A prosthetic foot has a toe spring and a heel spring that both come down to the sole. This part ties them together there and spreads their load into a foot shell.

Datum: leg's axis at x = 0, toe negative; the shell's flat bed is z = 0.

- The bed reaches from x = −175 to x = 65. It is 70 mm wide at the ball and 55 mm at the heel. Left and right shells take the same part.
- Toe spring: underside at z = 4 at x = −128, curving up toward the toe at about 196 mm radius. Heel spring: underside at z = 4, flat from x = 24 to 55.
- A soft pad, 39 mm wide, fills each space: x = −150 to −102, and 13 to 54. Each needs at least 1.5 mm of thickness, and has one 4.8 mm peg, 1.5 mm long, pointing down at x = −138 and x = 43 on the centre line.
- Loads: 1,349 N at x = −128 or x = 43 each step; 1,079 N from a stair edge between the pads.
- 3,000 a year, worn outdoors.

The part must bend with both springs and still pull between them, so it is a thin carbon-epoxy sheet, 224 mm long. At 2 mm thick under toe and heel it leaves about 2 mm for each pad and holds the 1.5 mm pegs without letting them through.

Between the pads it rises into an arch, 5 mm off the bed. Under load the tips of the two springs move apart and pull the arch flatter, and through that pull the heel spring brings the toe spring into work. The arch is only 1.5 mm thick: for a given flattening, bending stress grows with thickness. A stair edge there is the hardest case and needs a test.

The front curves up at 200 mm radius, in line with the toe spring. The outline is symmetric for both shells: 63 mm at its widest, 43 mm at the waist and 47 mm at the heel.

Plies are cut to the outline and injected with epoxy in a closed mould, so no trimming cut follows. Two 5 mm holes are drilled for the pegs.

CAD program (build123d, mm):

```python
"""Base spring."""

from math import asin, cos, degrees, radians, sin, tan
from build123d import *

LEAF_W = 41
TOE_X = -151
BALL_X = -128
SOLE_R = 200
ROCKER_ANGLE = 5
TOE_PEG_X = -138
HEEL_PEG_X = 43
PEG_HOLE = 5
BASE_T, ARCH_T = 2, 1.5
ARCH_H, ARCH_FALL, ARCH_END, ARCH_RADII = 5, -27, -4, (400, 80, 80)
BASE_FRONT, BASE_BACK = -165, 59
SOLE_ARCS = [(24, -64), (100, -40), (250, 16.5)]  # toe, ball and waist: radius and turn
RUN_OUT = 2  # how far a spring's side view runs past its rounded end


def down(angle):
    """From an arc's centre to its rim in the side view: straight down at 0, toward the heel as the angle grows."""
    return Vector(sin(radians(angle)), -cos(radians(angle)))


def on_sole(height, angle):
    return Vector(BALL_X, SOLE_R) + down(angle) * (SOLE_R - height)


def sole_angle(x, height=0):
    return degrees(asin((x - BALL_X) / (SOLE_R - height)))


def toe_curve(height, end_angle, tip=TOE_X):
    """The rocker under the toes, a height above the sole."""
    start = on_sole(height, sole_angle(tip - RUN_OUT))
    return [Edge.make_three_point_arc(start, on_sole(height, 0), on_sole(height, end_angle))]


def base_face(height, crest):
    """A face of the base spring: rocker, arch and flat heel."""
    rocker = toe_curve(height, ROCKER_ANGLE, BASE_FRONT)
    start = rocker[-1] @ 1
    rise = start.X + (crest - start.Y) / tan(radians(ROCKER_ANGLE))
    with BuildLine(mode=Mode.PRIVATE) as arch:
        FilletPolyline(start, (rise, crest), (ARCH_FALL, crest), (ARCH_END, height), (BASE_BACK + RUN_OUT, height), radius=ARCH_RADII)
    return rocker + arch.edges().sort_by(Axis.X)


def side_view(one, other):
    """The band between two faces."""
    with BuildSketch(Plane.XZ) as band:
        with BuildLine():
            add([*one, *other])
            Line(one[0] @ 0, other[0] @ 0)
            Line(one[-1] @ 1, other[-1] @ 1)
        make_face()
    return band.sketch


def peg_holes(places):
    with BuildSketch() as holes:
        with Locations(places):
            Circle(PEG_HOLE / 2)
    return holes.sketch


drilled = True

with BuildPart() as part:
    extrude(side_view(base_face(0, ARCH_H), base_face(BASE_T, ARCH_H + ARCH_T)), amount=LEAF_W, both=True)
    with BuildSketch(Plane.XY):
        with BuildLine():
            point, heading = Vector(BASE_FRONT, 0), Vector(0, 1)
            for radius, turn in SOLE_ARCS:
                arc = JernArc(point, heading, radius, turn)
                point, heading = arc @ 1, arc % 1
            # The straight flank runs tangent into the round heel
            heel_r = (point.Y * heading.X + (BASE_BACK - point.X) * heading.Y) / (heading.X + heading.Y)
            flank = Line(point, Vector(BASE_BACK - heel_r * (1 + heading.Y), heel_r * heading.X))
            RadiusArc(flank @ 1, (BASE_BACK, 0), heel_r)
            mirror(about=Plane.XZ)
        make_face()
    extrude(amount=2 * ARCH_H, both=True, mode=Mode.INTERSECT)
    if drilled:
        extrude(peg_holes([(TOE_PEG_X, 0), (HEEL_PEG_X, 0)]), amount=2 * ARCH_H, both=True, mode=Mode.SUBTRACT)

result = part.part
```
